Design the roof of a vacuum pump chamber, which also houses the inlet and outlet flap valves; 6,000 are needed a year. From a datum on the chamber axis at the top of the 70 mm ring below, the ring has a 60 mm opening and a 67.8 × 4.2 mm counterbore holding the diaphragm's 2 mm web and 4 mm high bead (65 to 67.4 mm across), and a 10 mm column at x 16.5, y −35.3 that rises to z 8.8; the diaphragm's face, stiff across the middle 32 mm, rests at z −2.5, moves 2.5 mm each way at 2,700 rpm and should leave almost no gas at the top. The manifold lies at z 9, and its 18.2 mm pads reach down to z 3.6 at y −11 (inlet) and y 11 (outlet), each over a 1 mm valve disc of 18 mm with a 1.5 mm radius tab at x −9.2 and an 8.4 mm flap that lifts 0.8 mm, in water and ethanol vapour; the inlet pad is its flap's seat, with a 5.5 mm hole, and the outlet pad has a 0.35 mm bead and a 12 mm recess, 0.7 mm deep, over its disc; 4.5 kN clamps the stack, and outside air presses the roof toward the diaphragm with 0.1 N/mm².

Gas left above the diaphragm limits the vacuum, so the roof follows the diaphragm's shape. It lies 0.3 mm above the top of the stroke in the middle and slopes down to the clamped edge, where a flat roof would leave a ring of dead room.

Air pressure pushes it down with 0.1 × π × 30² = 283 N, and any bow comes off that 0.3 mm. The roof is only 2.2 mm thick in the middle, so 2.4 mm ribs, 6.5 mm deep, stiffen it.

The valve pockets leave 1.1 mm for each 1 mm disc. Under the inlet disc a 0.35 mm bead squeezes the rubber by a quarter, and a 0.7 mm recess completes the 0.8 mm lift. The slot below is 11.6 mm long, so the 8.4 mm flap cannot cover it. The outlet hole is 5.5 mm, which the flap overlaps by 1.45 mm all round.

An eye round the column lets the plate drop in one way only. PPS with 40% glass is stiff, suits the vapour, and moulds all this in one piece.

CAD program (FreeCAD, mm):

```python
"""Intermediate plate."""

import math
import FreeCAD as App
import Part
from FreeCAD import Vector

opening_d = 60
throw = 2.5
ring_d = 70
nest_d = 67.8
nest_depth = 4.2
lip_d = 62.6
spigot_h = 1
web_gap = 1.7
clearance = 0.3
plate_t = 9
valve_dy, valve_d, valve_t, valve_z, valve_gap = 11, 18, 1, 2.5, 1.1
valve_room_d, valve_lift, valve_port_d, valve_slot = 12, 0.8, 5.5, (5, 11.6)  # a small lift lets the flaps shut in time in deep vacuum
valve_bead_r, valve_bead_h = 7.4, 0.35  # only a bead squeezes the valve plate, by a quarter
valve_tab_x, valve_tab_r = -9.2, 1.5  # a tab keeps the flap's neck off the slot
valve_room_h = valve_lift + valve_t - valve_gap
key_r = 39
key_angle = 25
key_d = 10
key_x, key_y = key_r * math.sin(math.radians(key_angle)), -key_r * math.cos(math.radians(key_angle))


def turned(profile):
    """Revolves points (radius, height); a third number rounds that corner."""
    points = [Vector(point[0], 0, point[1]) for point in profile]
    edges, ends = [], []
    for i, corner in enumerate(points):
        start = end = corner
        if len(profile[i]) > 2:
            rounding = profile[i][2]
            before = (points[i - 1] - corner).normalize()
            after = (points[(i + 1) % len(points)] - corner).normalize()
            half = before.getAngle(after) / 2
            start = corner + before * (rounding / math.tan(half))
            end = corner + after * (rounding / math.tan(half))
            middle = corner + (before + after).normalize() * (rounding / math.sin(half) - rounding)
            edges.append(Part.Arc(start, middle, end).toShape())
        ends.append((start, end))
    for i in range(len(ends)):
        edges.append(Part.LineSegment(ends[i - 1][1], ends[i][0]).toShape())
    face = Part.Face(Part.Wire(Part.sortEdges(edges)[0]))
    return face.revolve(Vector(0, 0, 0), Vector(0, 0, 1), 360)


lip_z = web_gap - nest_depth
nest_spigot = [(lip_d / 2, lip_z), (lip_d / 2, -spigot_h), (nest_d / 2 - 0.1, -spigot_h), (nest_d / 2 - 0.1, 0), (ring_d / 2, 0)]
roof_z = lip_z + throw + clearance
roof_profile = [(0, roof_z), (19.5, roof_z, 40), (opening_d / 2 + 0.4, lip_z, 3)]  # clears the web as it bulges under vacuum at top dead centre
inlet_valve, outlet_valve = (0, -valve_dy), (0, valve_dy)


def valve_bead(way):
    """Stands on the side away from the flap's seat, so that it presses the valve plate onto the seat."""
    return turned([(valve_bead_r + r, way * z) for r, z in ((-0.5, 0), (0.5, 0), (0.3, valve_bead_h), (-0.3, valve_bead_h))])


def line(start, end):
    return Part.LineSegment(start, end).toShape()


def arc(centre, start, end):
    """The shorter arc from start to end."""
    middle = (start - centre + end - centre).normalize() * (start - centre).Length
    return Part.Arc(start, centre + middle, end).toShape()


def grown(outline, r, z):
    """Offsets a counterclockwise outline outward by r, with round corners, and lifts it to z."""
    sides = []
    for edge in outline:
        sides.append([edge.valueAt(t) + edge.tangentAt(t).cross(Vector(0, 0, 1)) * r for t in edge.ParameterRange])
    edges = []
    for i, edge in enumerate(outline):
        start, end = sides[i]
        if isinstance(edge.Curve, Part.Circle):
            edges.append(arc(edge.Curve.Center, start, end))
        else:
            edges.append(line(start, end))
        edges.append(arc(edge.valueAt(edge.LastParameter), end, sides[(i + 1) % len(sides)][0]))
    return Part.Wire(edges).translated(Vector(0, 0, z))


def pocket(outline):
    """Narrows by 1 degree toward its floor; the outline runs through the centres of the corner roundings."""
    floor_r = pocket_r - (plate_t - valve_z) * math.tan(math.radians(1))
    return Part.makeLoft([grown(outline, pocket_r, plate_t), grown(outline, floor_r, valve_z)], True, True)


plate = turned([*roof_profile, *nest_spigot, (ring_d / 2 - 0.15, plate_t), (0, plate_t)])

# the eye notches the rim, so the plate drops in one way only
key = Vector(key_x, key_y, 0)
plate = plate.fuse(Part.makeCone(key_d / 2 + 2, key_d / 2 + 1.9, 3, key)).removeSplitter()
plate = plate.cut(Part.makeCone(key_d / 2 + 0.15, key_d / 2 + 0.25, plate_t, key))

# deep ribs keep the roof from bowing toward the diaphragm
pocket_r = 0.8
rim = ring_d / 2 - 3 - pocket_r
wall = valve_d / 2 + 3 + pocket_r
rib = 2.4 / 2 + pocket_r
wall_x = math.sqrt(wall**2 - rib**2)
centre, inlet, outlet = Vector(0, 0, 0), Vector(*inlet_valve, 0), Vector(*outlet_valve, 0)

# between the valves
y = valve_dy - rib
rim_x = math.sqrt(rim**2 - y**2)
tip = Vector(math.sqrt(wall**2 - valve_dy**2), 0, 0)
side_pocket = pocket([
    arc(inlet, tip, Vector(wall_x, -y, 0)),
    line(Vector(wall_x, -y, 0), Vector(rim_x, -y, 0)),
    arc(centre, Vector(rim_x, -y, 0), Vector(rim_x, y, 0)),
    line(Vector(rim_x, y, 0), Vector(wall_x, y, 0)),
    arc(outlet, Vector(wall_x, y, 0), tip),
])

# beyond the valves
y = valve_dy + rib
a = Vector(wall_x, y, 0)
b = Vector(math.sqrt(rim**2 - y**2), y, 0)
c = Vector(rib, math.sqrt(rim**2 - rib**2), 0)
d = Vector(rib, valve_dy + wall_x, 0)
end_pocket = pocket([line(a, b), arc(centre, b, c), line(c, d), arc(outlet, d, a)])

pockets = [side_pocket, end_pocket, end_pocket.mirror(centre, Vector(0, 1, 0))]
pockets += [shape.mirror(centre, Vector(1, 0, 0)) for shape in pockets]
for shape in pockets:
    plate = plate.cut(shape)

for x, y in (inlet_valve, outlet_valve):
    plate = plate.cut(Part.makeCone(valve_d / 2 + 0.2, valve_d / 2 + 0.3, plate_t - valve_z, Vector(x, y, valve_z)))
    plate = plate.cut(Part.makeCone(valve_tab_r + 0.2, valve_tab_r + 0.3, plate_t - valve_z, Vector(x + valve_tab_x, y, valve_z)))

# room for the inlet flap, and a slot that it cannot cover
plate = plate.fuse(valve_bead(1).translated(Vector(*inlet_valve, valve_z)))
plate = plate.cut(Part.makeCylinder(valve_room_d / 2, valve_room_h, Vector(*inlet_valve, valve_z - valve_room_h)))
x = valve_slot[0] / 2
y = valve_slot[1] / 2 - x
slot = Part.Wire([
    line(Vector(x, -y, 0), Vector(x, y, 0)),
    Part.Arc(Vector(x, y, 0), Vector(0, y + x, 0), Vector(-x, y, 0)).toShape(),
    line(Vector(-x, y, 0), Vector(-x, -y, 0)),
    Part.Arc(Vector(-x, -y, 0), Vector(0, -y - x, 0), Vector(x, -y, 0)).toShape(),
])
plate = plate.cut(Part.Face(slot).extrude(Vector(0, 0, valve_z)).translated(inlet))
plate = plate.cut(Part.makeCylinder(valve_port_d / 2, valve_z, outlet))

result = plate.removeSplitter()
Part.show(result)
```
